Two of a quadcopter's four rotors turn anticlockwise seen from above, and this propeller is for them: 1,000 a year, plus spares, because pilots break them.

It stands on an 11 mm seat at the top of the motor, which is the datum. A 5 mm shaft rises 14.5 mm from the seat, and a flanged M5 nut 6.2 mm high clamps the hub. In flight, nothing on the craft's body comes nearer than 69 mm to the axis at blade height. The motor's rim, 14.5 mm in radius, lies 2.5 mm below the seat.

It should give 12 N standing still at 26,000 rpm and survive 30,000 rpm in fast flight. It will meet grass, branches and the ground.

Polycarbonate bends before it breaks, and twisted blades in these numbers are a job for injection moulding.

Three blades reach a 65 mm radius, 4 mm clear of the body. They slope 19° at 48 mm out, a pitch of about 105 mm, and flatten toward the tip. Thickness falls from 2.3 mm near the hub to 1.1 mm at the tip, with a round nose and a 0.45 mm trailing edge, so that the mould fills.

At 30,000 rpm a 0.84 g blade centred 30 mm out pulls 250 N. Over 22 mm² at the root that is 11 MPa. Thrust bends the blade as well, which has to be tested. A 0.8 mm blend eases each root.

The hub is 13 mm across and 7 mm high, which leaves the nut its full thread. Three pockets from below, between the blades, keep its walls there near 1.3 mm and reduce sink marks.

CAD program (CadQuery, mm):

```python
"""Propeller CCW."""

from math import cos, dist, radians, sin, sqrt, tan
import cadquery as cq

DRAFT = 0.6  # on the moulded pieces
HUB_D, HUB_H, HUB_BORE, BLADES = 13, 7, 5.1, 3
HUB_WALL, HUB_POCKET_ARC = 1.3, 75  # cored from below, between the blades
BLADE = [(3.6, (4.2, 4.6), (-4.2, 2.4), 2.6), (9, (6.2, 5.8), (-5, 1), 2.3), (15, (7.2, 6.2), (-4.9, 0), 1.9), (22, (7.8, 5.9), (-4.4, -0.2), 1.6),
         (30, (7.6, 5.1), (-3.8, -0.1), 1.4), (39, (6.6, 4.1), (-3.4, 0), 1.25), (48, (5, 3), (-3.3, 0.1), 1.15), (55, (3.3, 2.1), (-3.5, 0), 1.1),
         (60.5, (1.7, 1.4), (-4.1, -0.1), 1.1), (64.8, (-0.4, 0.9), (-5.2, -0.1), 1.1)]  # the tip keeps 1 mm so that the mould fills
BLADE_EDGE, CAMBER = 0.45, 0.03  # the trailing edge; the nose is round
ROOT_BLEND = 0.8  # between each blade and the hub


def drafted(length):
    return length * tan(radians(DRAFT))


def polar(radius, angle):
    return radius * cos(radians(angle)), radius * sin(radians(angle))


def blade_line(station, hand, part, side=0):
    """A point of a blade's section, from the trailing edge (0) to the leading edge (1): on its back (1), middle line (0) or face (-1)."""
    x, (y1, z1), (y0, z0), thick = station
    fore, swell = 3 * part - 2, 4 * part * (1 - part)  # fore runs from the thickest place, a third of the chord behind the round nose
    foil = thick * sqrt(1 - fore ** 2) if fore > 0 else thick + (thick - BLADE_EDGE) * (fore / 2) ** 3
    half = foil / 2 * dist((y0, z0), (y1, z1)) / (y1 - y0)
    return cq.Vector(x, hand * (y0 + (y1 - y0) * part), z0 + (z1 - z0) * part + CAMBER * (y1 - y0) * swell + side * half)


def blade_section(station, hand):
    """One curve from the trailing edge over the back, round the nose and along the face."""
    steps = [k / 7 for k in range(-7, 8)]
    points = [blade_line(station, hand, 1 - t * t, 1 if t < 0 else -1) for t in steps]
    return cq.Wire.assembleEdges([cq.Edge.makeSpline(points, parameters=steps), cq.Edge.makeLine(points[-1], points[0])])


hand = 1

lean = drafted(HUB_H)
blade = cq.Workplane(obj=cq.Solid.makeLoft([blade_section(station, hand) for station in BLADE]))

# the hub's section lies on -x, so that its seam falls between two blades
prop = (
    cq.Workplane("XZ")
    .polyline([(-HUB_BORE / 2 - lean, 0), (-HUB_D / 2, 0), (-HUB_D / 2 + lean, HUB_H), (-HUB_BORE / 2, HUB_H)])
    .close()
    .revolve(360, (0, 0, 0), (0, 1, 0))
)
for k in range(BLADES):
    prop = prop.union(blade.rotate((0, 0, 0), (0, 0, 1), k * 360 / BLADES))
prop = (
    prop.edges()
    .filter(lambda edge: edge.geomType() == "BSPLINE" and edge.positionAt(0.5).Length < HUB_D < edge.Length())
    .fillet(ROOT_BLEND)
)

pocket_r = (HUB_D + HUB_BORE) / 4
pocket_w = (HUB_D - HUB_BORE) / 2 - 2 * HUB_WALL + 2 * lean
outer, inner, end = pocket_r + pocket_w / 2, pocket_r - pocket_w / 2, HUB_POCKET_ARC / 2
pocket = (
    cq.Workplane("XY")
    .moveTo(*polar(outer, -end))
    .threePointArc(polar(outer, 0), polar(outer, end))
    .tangentArcPoint(polar(inner, end), relative=False)
    .threePointArc(polar(inner, 0), polar(inner, -end))
    .tangentArcPoint(polar(outer, -end), relative=False)
    .close()
    .extrude(HUB_H - HUB_WALL, taper=DRAFT)
)
for k in range(BLADES):
    prop = prop.cut(pocket.rotate((0, 0, 0), (0, 0, 1), (k + 0.5) * 360 / BLADES))

result = prop
```
